Inside a gantry's truck, a rack drive needs a floor to stand on, directly above the rail. Take the pinion's axis as datum, with x toward the rail: the truck's walls lie at x = −95.5 and 192.5 mm. The drive's 12 mm thick base covers x −88 to 66 and is 146 mm wide, with M6 x 20 screws at x ±58 and ±65 mm across. Its underside must lie 20 mm above the rail's top. The pinion's guard, x −51 to 15 and up to 60 mm across, drops through from above, as do quill and pinion, which reach 22 mm from the axis. The teeth push with up to 3,000 N along the rail, 67 mm below the drive's base. Forty are built a year.

With only 20 mm between drive and rail, a ribbed or folded support won't fit, so the bracket is one flat plate welded to both walls. It is 288 mm long, from wall to wall, and 166 mm wide, 10 mm more than the base on each side.

A thickness of 12 mm leaves 8 mm of air over the rail. The screws reach 20 − 12 = 8 mm into it, so they don't come through. The teeth's moment is 3,000 × 0.067 = 201 N m; if one side of the plate took it all in twist, the shear would be about 25 MPa.

The opening is a 92 mm circle centred at x = −17. The guard's farthest corner lies 44 mm from that centre, so it passes with 2 mm to spare. Laser cutting S235 gives outline and opening in one go, and the four M6 holes are then tapped.

The part in CadQuery (millimetres):

```python
"""Main drive bracket."""

import cadquery as cq

RAIL_WEB = 11
MODULE = 2
RACK_H = 25
RACK_BACK = RACK_H - MODULE
PINION_TEETH = 20
PINION_R = MODULE * PINION_TEETH / 2
PINION_OUT = RACK_BACK + PINION_R  # from the rack's seat to the pinion's axis
BASE_SCREWS = [(x, y) for x in (-58, 58) for y in (-65, 65)]
WELL_X, WELL_D = -17, 92  # the hole that quill and guard drop through
TRUCK_W = 300
TRUCK_T = 6
TRUCK_IN = TRUCK_W - 2 * TRUCK_T
BRACKET_W = 166
BRACKET_T = 12

reach = TRUCK_IN

start = RAIL_WEB / 2 + PINION_OUT - TRUCK_IN / 2
plate = (
    cq.Workplane("XY", origin=(start, 0, -BRACKET_T))
    .box(reach, BRACKET_W, BRACKET_T, centered=(False, True, False))
    .faces(">Z")
    .workplane(origin=(0, 0, 0))
    .pushPoints([(WELL_X, 0)])
    .hole(WELL_D)
    .pushPoints(BASE_SCREWS)
    .hole(6)
)

result = plate
```
